- Intermediate post in the rear wall of a pumping station's welded frame. It divides the wall into two panel bays, props the top rail and steadies a vacuum pipe.
- Heights run from its foot, on a channel's flange 40 deep. The top rail, also 40 deep, lies at 700.
- Panels left and right end 44 apart. Behind each, a steel strip 3 thick and 684 long joins the post's side, its face 10 in from the frame's rear face.
- The pipe's bracket sits on the side that faces into the station, held by two M6 screws on the post's centre line at 127 and 153. They are driven from inside the station.
- Loads: 127 N down from the rail; 100 N front to rear on the bracket's screws when someone tugs the hose.
- Indoor workshop. Quantity: 40 a year.

I use 40 square S235 tube with a 2.5 wall, sawn to 700. At 40 it is as deep as the channel below and the rail above, so front and rear faces lie flush, and each panel keeps 2 of side gap. Its flat sides take the panel strips by welding.

The bracket needs M6 threads in a closed tube. A thread cut in 2.5 of wall would have only two and a half turns, and a loose nut can't be held inside. Two 9 mm holes therefore take blind rivet nuts, which grip sheet up to 3 thick. They are drilled through the inner wall only, so the outside stays closed.

The loads are small. The rail's 127 N on the 340 mm² left beside a hole is under 0.5 MPa. A 100 N tug at 140 gives 100 x 0.14 x 0.56/0.7 = 11 N m, about 3 MPa at the holes.

The part in FreeCAD (millimetres):

```python
"""Rear post, lying down: its foot is on x = 0, heights run along x, and the side that faces into the station is on z = 0."""

import FreeCAD as App
import Part
from FreeCAD import Vector

Z = Vector(0, 0, 1)
BOTH = (-1, 1)
SILL_Z = 100
POST_H = 700
TUBE, TUBE_WALL, TUBE_R = 40, 2.5, 4
SILL_H = 60
DECK_Z = SILL_Z + SILL_H
RIVETS = {4: (6, 9, 1, 8.5, 4.5), 6: (9, 13, 1.5, 12, 6.5)}  # rivet nuts: hole, head, its height, length as set, thread
LEG_H = 76
PUMP_Z = DECK_Z + LEG_H
OUTLET_Z = 64
FORE_Z = PUMP_Z + OUTLET_Z
STAY_SCREW = 13


def drill(shape, points, way, d, depth):
    return shape.cut([Part.makeCylinder(d / 2, depth, Vector(*p), way) for p in points])


def rounded_bar(length, wide, high, r, inset=0):
    bar = Part.makeBox(length, wide, high, Vector(0, inset, inset))
    return bar.makeFillet(r, [e for e in bar.Edges if e.BoundBox.XLength > length / 2])


def box_tube(length, wide=TUBE, high=TUBE, wall=TUBE_WALL):
    outer = rounded_bar(length, wide, high, TUBE_R)
    inner = rounded_bar(length, wide - 2 * wall, high - 2 * wall, TUBE_R - wall, wall)
    return outer.cut(inner)


post = box_tube(POST_H)
post = drill(post, [(FORE_Z - DECK_Z + s * STAY_SCREW, TUBE / 2, 0) for s in BOTH], Z, RIVETS[6][0], TUBE_WALL)

result = post
Part.show(result)
```
